- Keeps eight sockets from being pushed back out of a connector when its pins enter.
- Datum: rear end of the connector body, z = 0, positive toward the cable.
- Sockets: seven on a 25.2 mm circle, evenly spaced from 270°, one in the centre. Collars are 6.6 mm across (centre 8.4 mm), with rear faces at z = -13; crimp barrels behind them are 5.2 mm (centre 7 mm).
- The sockets are pushed in from behind after this part is in place, all together and by hand, and must hold by themselves.
- Body: open bore of 30.9 mm at its end, with a 7.2 mm channel in its wall at each outer socket to let the collar pass. Three tabs, 3 mm wide and 2.2 mm high, stand on the end face at 141°, 244° and 347°, from 15.5 mm radius outward.
- A backshell screws on behind and presses the part against the body, within a 34.3 mm bore.
- Push on each socket: about 7 N.
- Six of the sockets are at 240 V. 10,000 a year.

Eight separate clips would mean eight more pieces to place by hand. One PA6-GF30 V0 plate with moulded fingers holds all the sockets.

Each socket gets two fingers, 12.7 mm long, whose tips stop 0.3 mm behind the collar. Ramps at the tips let the collar push them 0.6 mm aside. They are 1.2 mm thick, but their curved section is 1.9 mm deep overall, so that strains them about 1.5 × 1.9 × 0.6 / 12.7² = 1.1%. On the outer circle the fingers stand beside their sockets, toward the neighbours, since there is little room toward the body's wall.

The plate is 34.1 mm across and 2.5 mm thick. That is more than the tabs' 2.2 mm, so the backshell presses on the plate and not on them. Three notches fit over the tabs; they centre the plate and set its angle.

The mould is a straight pull: blades reach through the plate and form the fingers' insides.

The part in FreeCAD (millimetres):

```python
"""Contact retainer."""

from math import radians, tan
import FreeCAD as App
import Part
from FreeCAD import Vector

DRAFT = 0.6
SPLIT_DRAFT = 1.5
SHUT_DRAFT = 3
WALL, PLATE, PLAY = 3, 2.5, 0.15
SILO_CIRCLE = 25.2
SILOS = 7
LEDGE_Z = 30
SHELL_BORE = 30.6
SHELL_END = 46
STOP_L = 3
STOP_H = 0.7
POWER_SOCKET, EARTH_SOCKET = (23.5, 5.2, 3.5), (25.5, 7, 5.5)  # reach, crimp barrel, its bore; earth makes first
FINGER_L, FINGER_W, FINGER_T, FINGER_RAMP, RETAINER_D = SHELL_END - LEDGE_Z - STOP_L - 2 * PLAY, 4.2, 1.2, 3, 34.1
TAB_W, TABS = 3, (1, 3, 5)  # tabs in these gaps between the silos centre the retainer
GATE_FLAT = 0.5  # sinks a gate's scar clear of the neighbour

ORIGIN, X, Z = Vector(0, 0, 0), Vector(1, 0, 0), Vector(0, 0, 1)


def lean(length, angle=DRAFT):
    return length * tan(radians(angle))


def spin(points):
    """Revolves an outline of (r, z) about z."""
    outline = [Vector(r, 0, z) for r, z in points]
    return Part.Face(Part.makePolygon(outline + outline[:1])).revolve(ORIGIN, Z, 360)


def silos():
    out = App.Placement(Vector(SILO_CIRCLE / 2, 0, 0), App.Rotation())
    return [
        App.Placement(ORIGIN, App.Rotation(Z, 90 - 180 / SILOS + i * 360 / SILOS)) * out
        for i in range(SILOS)
    ]


def finger_way(barrel):
    """The way through the retainer and between a pair of fingers, whose ramps the collar meets only at their tips."""
    mouth = barrel / 2 + STOP_H + 0.1
    return spin([(0, -FINGER_L), (barrel / 2 + 0.1, -FINGER_L), (mouth, FINGER_RAMP - FINGER_L), (mouth + lean(FINGER_L), PLATE), (0, PLATE)])


def finger_pair(barrel):
    """Two fingers, still joined across the socket's way."""
    root = barrel / 2 + STOP_H + FINGER_T + 0.2
    x, y = FINGER_W / 2, 3 * barrel / 2
    inset = lean(FINGER_L, SHUT_DRAFT)
    # the wedge narrows along y, so it is stood up along z
    blade = Part.makeWedge(
        inset - x, -FINGER_L, inset - y, -y, -x,
        x - inset, 0, y - inset, y, x,
    ).rotated(ORIGIN, X, 90)
    return spin([(0, -FINGER_L), (root - lean(FINGER_L, SPLIT_DRAFT), -FINGER_L), (root, 0), (0, 0)]).common(blade)


SOCKET_KINDS = [([App.Placement()], EARTH_SOCKET), (silos(), POWER_SOCKET)]

# turned so that the rim's seam falls in the gate's flat
retainer = Part.makeCone(RETAINER_D / 2, RETAINER_D / 2 - lean(PLATE), PLATE).rotated(ORIGIN, Z, 90)
retainer = retainer.cut(
    Part.makeBox(RETAINER_D, WALL, PLATE, Vector(-RETAINER_D / 2, RETAINER_D / 2 - GATE_FLAT, 0))
)
for k in TABS:
    slot = Part.makeBox(WALL, TAB_W + PLAY, PLATE, Vector(SHELL_BORE / 2 + 0.1, -(TAB_W + PLAY) / 2, 0))
    retainer = retainer.cut(slot.rotated(ORIGIN, Z, 90 + k * 360 / SILOS))
for places, (_, barrel, _) in SOCKET_KINDS:
    pair = finger_pair(barrel)
    way = finger_way(barrel)
    retainer = retainer.fuse([pair.transformed(place.toMatrix()) for place in places])
    retainer = retainer.cut([way.transformed(place.toMatrix()) for place in places])

result = retainer
Part.show(result)
```
